This shaft holds a breaker's charged closing mechanism and frees it when turned. Lengths count from the gear plate's inner face. Bushes with a 16 mm bore sit in that plate and in a second one whose face is at 70.5. Each bush has a 2 mm flange inside the bay and reaches 14 mm outward from its plate's inner face. Another shaft shares the second bush and begins at 77. A latch 8 thick, from 11.5 to 19.5, presses its toe on the shaft with about 25 N. Once free, the toe swings past 1.8 from the shaft's axis, on the side of the latch's pivot, which lies 132.8 from that axis. It comes from the side away from the paddle's seat. A bent steel paddle, 34 wide and centred at 50.5, turns the shaft by at least 15 degrees; it needs a flat seat 5 off the axis and two M4 threads 18 apart, facing 99.5 degrees from the latch's pivot, clockwise as seen from the second plate. The overlap must be safe against vibration. One per breaker, 1,500 a year.

A shaft cut to its centre can hold a latch on its edge and let it through after a small turn. The edge must stay sharp, so the material is 42CrMo4, quenched and tempered to 1000 MPa or more, and turned to 15.95 mm for the 16 mm bushes.

The notch is 12 mm long, 2 mm wider than the latch on each side. At rest its floor is tilted 25 degrees from square to the latch. The edge then stands 8 x sin 25 = 3.4 mm from the axis, toward the latch's pivot. The toe swings on a radius of 132.8 - 1.8 = 131 mm. Where it meets the edge, 8 x cos 25 = 7.3 mm to the side, its arc lies 7.3^2 / (2 x 131) = 0.2 mm nearer the pivot, at 2.0 mm, so the overlap is 1.4 mm. The toe comes free when 8 x sin(tilt) falls to 2.0, at about 14.5 degrees, so a turn of 11 is enough and the paddle has some to spare.

The paddle's seat is milled 5 mm off the axis and 35.2 mm long, with two cross holes for M4. A clip in a groove beside the gear plate's bush keeps the shaft from sliding out through that plate. The other way it can slide 1 mm, until the paddle meets the second bush's flange; the notch has 2 mm for that. It is 89.5 mm long, so it fills the gear plate's bush nearly to its end and stops 1 mm short of the other shaft in the second. Slid over by its 1 mm, it can just touch that shaft; latch and paddle push square to the axis, so nothing presses the two ends together.

The model, in build123d:

```python
"""Closing half-shaft. z runs along it toward the second plate, and the gear plate's inner face lies at z = -125.5; the paddle's seat faces +x."""

from math import acos, atan2, degrees, sin, tan
from build123d import *

def heading(a, b):
    return degrees(atan2(b[1] - a[1], b[0] - a[0]))


O = (0, 0)
RUNNING = 0.05
SIDE_PLAY = 0.2
M4 = 4
CLIPS = {5: (4, 9, 0.7), 6: (5, 11, 0.7), 8: (6, 12, 0.7), 10: (8, 16, 1), 12: (9, 18.5, 1.1), 16: (12, 23, 1.3)}  # DIN 6799, by shaft: groove, outside, thickness
BUSH_FLANGE_T = 2
PLATE_T = 5
PLATE_B = -130.5
PLATE_C = -55
PLATE_D = 62
LINK_PLAY = 0.5
HALF_SHAFT = (292, 199)
HALF_R = 8
HALF_TILT = 25
HALF_SHAFT_ENDS, HALF_SHAFT_CLIPS = ((-139, -49.5), (-48.5, 106)), (PLATE_B + PLATE_T + BUSH_FLANGE_T + SIDE_PLAY, PLATE_D - 10.5)
HOOK_X = -16
LATCH = (270, 330)
LATCH_X = -114
LATCH_T = 8
TRIP = (287, 107)
TRIP_X = HOOK_X - LINK_PLAY - LATCH_T
NOTCHES = [((x - 2, x + LATCH_T + 2), way - HALF_TILT) for x, way in ((LATCH_X, heading(HALF_SHAFT, LATCH)), (TRIP_X, heading(TRIP, HALF_SHAFT)))]
PADDLE_W = 34
PADDLE_OFF = 20
PADDLE_SEAT = 5
PADDLE_SCREWS = (-9, 9)
PADDLE_FLAT = PADDLE_W + 1.2
SOLENOID_OFF = 29
PADDLE_XS, SOLENOID_XS = ((PLATE_C - off, PLATE_D + PLATE_T + off) for off in (PADDLE_OFF, SOLENOID_OFF))
ON_BASE = (Align.CENTER, Align.CENTER, Align.MIN)
CUT = Mode.SUBTRACT


def outline(points):
    """A face through corners (u, v) or rounded corners (u, v, radius)."""
    corners, stops = [Vector(p[0], p[1]) for p in points], []
    for k, corner in enumerate(corners):
        radius = points[k][2] if len(points[k]) > 2 else 0
        back, on = (corners[k - 1] - corner).normalized(), (corners[(k + 1) % len(corners)] - corner).normalized()
        if radius:
            half = acos(back.dot(on)) / 2
            stops.append([corner + back * (radius / tan(half)), corner + (back + on).normalized() * (radius / sin(half) - radius), corner + on * (radius / tan(half))])
        else:
            stops.append([corner])
    edges = []
    for stop, following in zip(stops, stops[1:] + stops[:1]):
        if len(stop) == 3:
            edges.append(Edge.make_three_point_arc(*stop))
        if (following[0] - stop[-1]).length > 1e-6:
            edges.append(Edge.make_line(stop[-1], following[0]))
    face = Face(Wire(edges))
    return face if face.normal_at().Z > 0 else -face


def spin(profile, place=Location(), mode=Mode.ADD):
    """Revolves a half section (r, z) about the z axis of a place."""
    section = profile if isinstance(profile, Face) else outline(profile)
    revolve(place * (Plane.XZ * section), Axis.Z.located(place), mode=mode)


def drill(d, depth, along, *places):
    with Locations(*(Plane(place, z_dir=along).location for place in places)):
        Cylinder(d / 2, depth, align=ON_BASE, mode=CUT)


def cross_hole(d, *heights):
    """Holes through a shaft or hub, along x."""
    drill(d, 100, (1, 0, 0), *((-50, 0, z) for z in heights))


def groove(inner, outer, z, width, at=O):
    spin([(inner / 2, z), (outer / 2, z), (outer / 2, z + width), (inner / 2, z + width)], Pos(*at), CUT)


def clip_groove(d, z, at=O):
    """The groove for a DIN 6799 clip that lies from z upward."""
    groove(CLIPS[d][0], d + 1, z, CLIPS[d][2] + RUNNING, at)


def shaft(d, z0, z1, edge=0.5):
    spin([(0, z0), (d / 2 - edge, z0), (d / 2, z0 + edge), (d / 2, z1 - edge), (d / 2 - edge, z1), (0, z1)])


n = 0

(notch, facing), paddle, over = NOTCHES[n], PADDLE_XS[n], HALF_R + 2
with BuildPart() as part:
    shaft(2 * HALF_R - RUNNING, *HALF_SHAFT_ENDS[n])
    for floor, (low, high), corner, turn in ((0, notch, 1, facing), (PADDLE_SEAT, (paddle - PADDLE_FLAT / 2, paddle + PADDLE_FLAT / 2), 0.5, 0)):
        extrude(Rot(0, 0, turn) * (Plane.XZ * outline([(floor, low, corner), (over, low), (over, high), (floor, high, corner)])), over, both=True, mode=CUT)
    cross_hole(M4, *(paddle + x for x in PADDLE_SCREWS))
    clip_groove(2 * HALF_R, HALF_SHAFT_CLIPS[n])

result = part.part
```
